The gearbox seam of a small steering servo has to keep out splashed water. This seal lies in it.

- The groove is 0.7 mm wide and 0.4 mm deep. The closing face stops 0.2 mm above the groove's edge, and the space on the groove's inner side is open at that height. On the outer side the groove's wall runs on up to the level of the closing face.
- The groove's middle line runs 0.95 mm inside a 40 x 20 mm rectangle. At each corner it steps inward around a screw column, along a square that reaches 4.45 mm in from both sides, rounded by 2.05 mm. Where it turns off each side, it is rounded by 0.65 mm.
- Four 2 mm screws in plastic threads close the seam, so the closing force must stay low.
- It is laid in by hand and may be taken out and refitted at service.
- 100,000 a year.

The closed seam leaves 0.4 + 0.2 = 0.6 mm of height. I make the gasket 0.85 mm high, so it is squeezed by 0.25 mm, or 29%. That still seals if the plastic faces are a little out of flat.

Its width is 0.5 mm in the 0.7 mm groove. That leaves room to spread sideways, and the rest bulges into the open space above the groove. A strip as wide as the groove would have to squeeze out through that 0.2 mm gap, which takes more force. The two lower edges are rounded by 0.2 mm so that it drops in easily.

Soft silicone keeps the closing force low and recovers when the seam is opened. I mould it as a closed frame to the groove's own line. Cord cut to length would need a joint and would not follow the tight corners around the screws.

CAD program (CadQuery, mm):

```python
"""Upper gasket."""

import cadquery as cq

CASE_L = 40
CASE_W = 20
WALL = 1.2
ROOM_R = 0.4
RIM = 0.6
GASKET_W, GASKET_H, GASKET_R = 0.5, 0.85, 0.2
UPPER_GROOVE_W = 0.7
UPPER_GROOVE = RIM + UPPER_GROOVE_W / 2
SCREW_INSET = 2.4
COLUMN_R = 2.3


def corner_squares(size, radius, height):
    """A rounded square that reaches in by size from each corner of the case."""
    return (
        cq.Workplane("XY")
        .center(CASE_L / 2, 0)
        .rarray(CASE_L, CASE_W, 2, 2)
        .rect(2 * size, 2 * size)
        .extrude(height)
        .edges("|Z")
        .fillet(radius)
    )


def room_outline(inset, height):
    """A block whose outline lies inset from the case's sides and passes inside the four screws."""
    grow = inset - WALL

    def on_side(edge):
        c = edge.Center()
        return min(CASE_W / 2 - abs(c.y), CASE_L / 2 - abs(c.x - CASE_L / 2)) < inset + 0.01

    return (
        cq.Workplane("XY")
        .center(CASE_L / 2, 0)
        .rect(CASE_L - 2 * inset, CASE_W - 2 * inset)
        .extrude(height)
        .cut(corner_squares(SCREW_INSET + COLUMN_R + grow, COLUMN_R + grow, height))
        .edges("|Z")
        .filter(on_side)
        .fillet(max(ROOM_R - grow, ROOM_R / 2))
    )


def seam_band(middle, width, height):
    """A strip along such a line, for a gasket or its groove."""
    return room_outline(middle - width / 2, height).cut(room_outline(middle + width / 2, height))


middle = UPPER_GROOVE

result = seam_band(middle, GASKET_W, GASKET_H).faces("<Z").edges().fillet(GASKET_R)
```
